Four cables enter a motor controller's sealed case through a notch in its wall. We need the plug that fills this notch and seals round them.

From the middle of the notch's top edge:
- The notch is 61 mm wide at the top, 59.5 at its floor and 14 deep, in a cast wall about 4 thick.
- Two power leads, 6.5 mm, lie 6.5 to each side and 6 down.
- A 3.9 mm signal cable lies 15 to one side, and a 3.5 mm sensor cable 15 to the other, both 7 down.
- The lid's flat gasket presses on the top edge.

The cables already carry terminals when the plug goes on. Outside are dust, pesticide mist and washing water. Each aircraft has four such cases with one of these notches each: 80,000 a year.

A tapered notch with a gasket above suits a soft wedge that the lid keeps in place. EPDM sheet, 4 mm like the wall, gives it with one stroke of a steel-rule die.

The plug is 61.2 mm wide at the top and 60 at the bottom, so each side is squeezed by 0.1 to 0.25 mm. It is 14 mm deep and ends level with the wall, where the gasket runs across. That leaves no squeeze on the notch's floor, and a die-cut edge can be out by more than 0.1 mm, so the plug is bedded in sealant at floor and sides.

All four holes are 0.3 mm under the size of their cables: 6.2, 6.2, 3.6 and 3.2 mm. About 3 mm of rubber remains above the power leads, enough to carry the gasket's pressure. Because of the terminals, a knife cut runs from the top edge to each hole. The cables slip in from above, and the cuts end under the gasket. It closes only their upper ends: between gasket and hole each cut still leads through the plug, so it gets sealant too as its cable goes in.

The model, in CadQuery:

```python
"""Lead grommet. The knife cuts from the top edge to the holes are not drawn."""

import cadquery as cq

MOUNT_TOP = 44
LEAD_PITCH = 13
LEAD_Z = 38
POWER_TERMINALS = [(-61, k * LEAD_PITCH / 2) for k in (-1, 1)]
ESC_SIGNAL = (-60, -17)
ESC_SENSOR = (-60, 17)
LEAD_D = 6.5
SIGNAL_D = 3.9
THIN_D = 3.5
SQUEEZE = 0.3  # by which a sealing hole is smaller than its lead
GROMMET_T = 4


def both_sides(half):
    """A closed outline from its half at +x."""
    return half + [(-x, y) for x, y in reversed(half)]


NOTCH_HALF, NOTCH_DEPTH = 30.5, 14  # half the notch's width at its top, and its depth
CASE_NOTCH = both_sides([(NOTCH_HALF - 0.5, -NOTCH_DEPTH), (NOTCH_HALF + 0.1, 0)])
LEAD_LEVEL = LEAD_Z - MOUNT_TOP

result = (
    cq.Workplane("XY")
    .polyline(CASE_NOTCH)
    .close()
    .pushPoints([(y, LEAD_LEVEL) for _, y in POWER_TERMINALS])
    .circle((LEAD_D - SQUEEZE) / 2)
    .pushPoints([(ESC_SIGNAL[1] + 2, LEAD_LEVEL - 1)])
    .circle((SIGNAL_D - SQUEEZE) / 2)
    .pushPoints([(ESC_SENSOR[1] - 2, LEAD_LEVEL - 1)])
    .circle((THIN_D - SQUEEZE) / 2)
    .extrude(GROMMET_T)
)
```
